The thumb of a partial hand prosthesis is mounted on a bracket, and this part ties the bracket into the laminated socket. 200 a year.

Datum: the bracket's flat back, with u along the thumb's swivel axis and v across it. Two 2 mm dowels stand out of the bracket by 1.2 mm at (4.2, 0) and (13, -4). Any plate must fit any bracket, though their dowel distances differ slightly. Two M2 screws at (8.3, ±2.7) pass from the bracket into a frame strip behind.

Pinching twists the joint with up to 0.77 N·m in the plane of the bracket's back; the screws should not carry that. The thumb's cable crosses into the socket near (23, -4.5), and its plug needs a 5 mm round opening. The rear part lies in resin, and the rest meets sweat.

The resin needs area and something to key into, while the bracket needs two accurate holes. A flat sheet gives both, so I laser-cut 1.21 mm stainless 316, 25 by 17.7 mm, and finish only the dowel openings on a mill.

The dowels stand 9.7 mm apart, so 0.77 N·m puts 80 N on each, or 33 MPa on the sheet's edge. The first sits in a 2.02 mm round hole. Two round holes would demand exact spacing, so the second is a slot of the same width that points at the first. It has 0.2 mm of room each way along that line, yet its flanks still stop the twist.

The M2 screws have 2.2 mm clearance holes and only clamp. Beyond the bracket two slots, 9.6 by 1.6 mm, let the resin through. A 5 mm hole passes the plug, and can take a grommet afterwards. The corners are rounded to 1 mm.

The model, in build123d:

```python
"""Anchor plate."""

import math
from build123d import *

DOWEL_D = 2
SHEET = 1.21
M2_CLEAR = 2.2
ANCHOR_Y, ANCHOR_Z, ANCHOR_SLOTS, ANCHOR_SLOT = (-11.2, 6.5), (2.2, 27.2), (4.1, 0.9), (20.6, 9.6, 1.6)      # slot: middle, length, width
STRAP_Z = 8.3
STRAP_HOLES = (-2.7, 2.7)
BRACKET_DOWELS, DOWEL_PLAY = ((0, 4.2), (-4, 13)), 0.02      # y, z of the bracket, whose z is the plate's x; they take the twist of a pinch, 80 N each
DOWEL_FLOAT = 0.2                # the second dowel lies in a slot of the anchor plate, with so much room toward the first and away from it
GROMMET_AT = (-4.5, 23)
GROMMET_D = 5


def rect(x0, x1, y0, y1, r=0, mode=Mode.ADD):
    with Locations(((x0 + x1) / 2, (y0 + y1) / 2)):
        return RectangleRounded(x1 - x0, y1 - y0, r, mode=mode) if r else Rectangle(x1 - x0, y1 - y0, mode=mode)


def upward(sketch, z0, z1, mode=Mode.ADD):
    extrude(Plane.XY.offset(z0) * sketch, z1 - z0, dir=(0, 0, 1), mode=mode)


def anchor_outline():
    """x: along the swivel axis; y: up the plate."""
    middle, length, width = ANCHOR_SLOT
    with BuildSketch() as s:
        rect(*ANCHOR_Z, *ANCHOR_Y, 1)
        with Locations(*((middle, y) for y in ANCHOR_SLOTS)):
            SlotOverall(length, width, mode=Mode.SUBTRACT)
        with Locations(*((STRAP_Z, y) for y in STRAP_HOLES)):
            Circle(M2_CLEAR / 2, mode=Mode.SUBTRACT)
        with Locations(GROMMET_AT[::-1]):
            Circle(GROMMET_D / 2, mode=Mode.SUBTRACT)
    return s.sketch


DOWEL_HOLE_AT, DOWEL_SLOT_AT = ((z, y) for y, z in BRACKET_DOWELS)


def dowel_slot():
    """It points at the round hole, so its flanks take the twist whatever the dowels' distance."""
    line = Vector(DOWEL_SLOT_AT) - Vector(DOWEL_HOLE_AT)
    with BuildSketch() as s, Locations(DOWEL_SLOT_AT):
        SlotCenterToCenter(2 * DOWEL_FLOAT, DOWEL_D + DOWEL_PLAY, rotation=math.degrees(math.atan2(line.Y, line.X)))
    return s.sketch


with BuildPart() as p:
    upward(anchor_outline(), 0, SHEET)
    with Locations((*DOWEL_HOLE_AT, SHEET)):
        Hole((DOWEL_D + DOWEL_PLAY) / 2)
    upward(dowel_slot(), 0, SHEET, Mode.SUBTRACT)

result = p.part
```
